Half of a split caster wheel under the tail of a robotic mower: the half that faces the bent stem.

- Datum: the wheel's axis and its middle plane, where the two halves meet, mm.
- Rolling diameter 80, about 90 rpm.
- Bearing: a sealed 608, 22 outside and 7 wide, lies against the middle plane. This half holds its outer ring.
- Spacer: 12 in diameter, runs from the bearing out to 23. It stands still while the wheel turns.
- A cross pin through the axle, also still, begins at 23 and reaches 7 from the axis.
- Other half: has pilot holes for three 2.9 x 13 screws at radius 24, 120 degrees apart, which need 10 of engagement.
- Load: half the mower's weight, 41 N, on one wheel, shared by its two bearings.
- Turf, sand, water, fallen fruit.
- Yearly need: 120,000.

About 20 N per bearing is little, so a hollow moulding will do. Glass-filled polypropylene doesn't swell in wet grass, which keeps the bearing's seat tight. The wall is 3.5 mm.

The half is 22 mm wide, which leaves 1 mm to the standing cross pin. The bearing presses into a 21.9 mm seat, 7 mm deep, inside a round tower that three ribs tie to the rim. In the outer wall a 13 mm hole clears the spacer by 0.5 mm all round, small enough to keep most grass out.

The screws enter from this side. A 13 mm screw that needs 10 mm in the other half leaves 3 mm here, so three wells sink the heads to 3 mm from the joint.

Eighteen shallow grooves cross the tread. From the joint outward they widen slightly and fade out on the rounded shoulder, so the half draws straight from its mould without slides.

The part in build123d (millimetres):

```python
"""Caster inner."""

import math
from build123d import *

CASTER_R = 40
WALL = 3.5
DRAFT = 1
SMALL_CLEAR = 3.2
CASTER_HALF, CASTER_GROOVES, CASTER_SCREW_R = 22, 18, 24
CASTER_SPACER = (8.2, 12, 16)


def polar(r, degrees):
    return r * math.cos(math.radians(degrees)), r * math.sin(math.radians(degrees))


def outline(points, radius=0.0, grow=0.0):
    """A level polygon with round corners."""
    face = Face(Wire.make_polygon(points))
    face = face.fillet_2d(radius, face.vertices()) if radius else face
    return Face(face.outer_wire().offset_2d(grow, Kind.INTERSECTION)) if grow else face


def oblong(x0, x1, y0, y1, radius=0.0):
    return outline([(x0, y0), (x1, y0), (x1, y1), (x0, y1)], radius)


def prism(face, root, tip, draft=DRAFT):
    """A level outline drawn from height root to height tip; it narrows by the draft on the way."""
    way = Vector(0, 0, tip - root)
    solid = Solid.extrude(Pos(0, 0, root) * face, way)
    sides = [f for f in solid.faces() if f.bounding_box().size.Z > 0.01]
    return solid.draft(sides, Plane((0, 0, root), z_dir=way), draft) if draft else solid


def block(x0, x1, y0, y1, root, tip, draft=0.0, radius=0.0):
    return prism(oblong(x0, x1, y0, y1, radius), root, tip, draft)


def rod(start, way, length, d, draft=0.0):
    """A round of diameter d at its start, which narrows by the draft."""
    plane = Plane(start, z_dir=way)
    return Solid.make_cone(d / 2, d / 2 - length * math.tan(math.radians(draft)), length, plane) if draft else Solid.make_cylinder(d / 2, length, plane)


def post(x, y, root, tip, d, draft=DRAFT):
    """An upright round of diameter d at its tip, which grows by the draft toward its root."""
    return rod((x, y, tip), (0, 0, root - tip), abs(tip - root), d, -draft)


def bore(x, y, z0, z1, d):
    return post(x, y, z0, z1, d, 0)


def turned(profile):
    """The solid of revolution about z of a profile of (r, z)."""
    return Solid.revolve(Face(Wire.make_polygon([(r, 0, z) for r, z in profile])), 360, Axis.Z)


def spun(shape, angles):
    return [shape.rotate(Axis.Z, a) for a in angles]


def evenly(count, first=0.0):
    return [first + 360 * k / count for k in range(count)]


def caster_bowl(depth, start=0.0):
    """A half wheel's outside, or the room that lies depth inside it."""
    r, half = CASTER_R - depth, CASTER_HALF - depth
    face = outline([(0, start), (r, start), (r - 0.4, 6), (r - 3.2, half), (0, half)])
    face = face.fillet_2d(9 - depth, [v for v in face.vertices() if v.X > 1 and v.Y == half])
    return Solid.revolve(Plane.XZ * face, 360, Axis.Z)


def caster_half():
    with BuildPart() as half:
        add(caster_bowl(0))
        add(caster_bowl(WALL), mode=Mode.SUBTRACT)
        tread = bore(0, 0, -1, 25, 100).cut(Pos(0, 0, 1.6) * caster_bowl(0.8, -4))
        add(spun(tread & block(20, 45, -0.9, 0.9, 25, -1, 0.6), evenly(CASTER_GROOVES, 10)), mode=Mode.SUBTRACT)
        # Seat of a 608 bearing, and ribs
        roof = CASTER_HALF - WALL
        add([post(0, 0, roof + 1, 0, 27.4), *spun(block(12.5, CASTER_R, -1.2, 1.2, roof + 1, 1, DRAFT) & caster_bowl(WALL - 1), evenly(3, 60))])
        add(turned([(0, 0), (11.4, 0), (10.96, 0.4), (10.96, 7), (9.8, 7), (9.6, roof), (0, roof)]), mode=Mode.SUBTRACT)
    return half.part


def caster_screws():
    return [polar(CASTER_SCREW_R, a) for a in evenly(3)]


def caster_wells(grow):
    return [post(x, y, CASTER_HALF + (-1 if grow > 1.5 else 2), 3 - grow * 1.5, 6.4 + 2 * grow) for x, y in caster_screws()]


with BuildPart() as half:
    add([caster_half(), *caster_wells(2)])
    add([*caster_wells(0), bore(0, 0, 10, 30, CASTER_SPACER[1] + 1), *(bore(x, y, 0, 4, SMALL_CLEAR) for x, y in caster_screws())], mode=Mode.SUBTRACT)

result = half.part
```
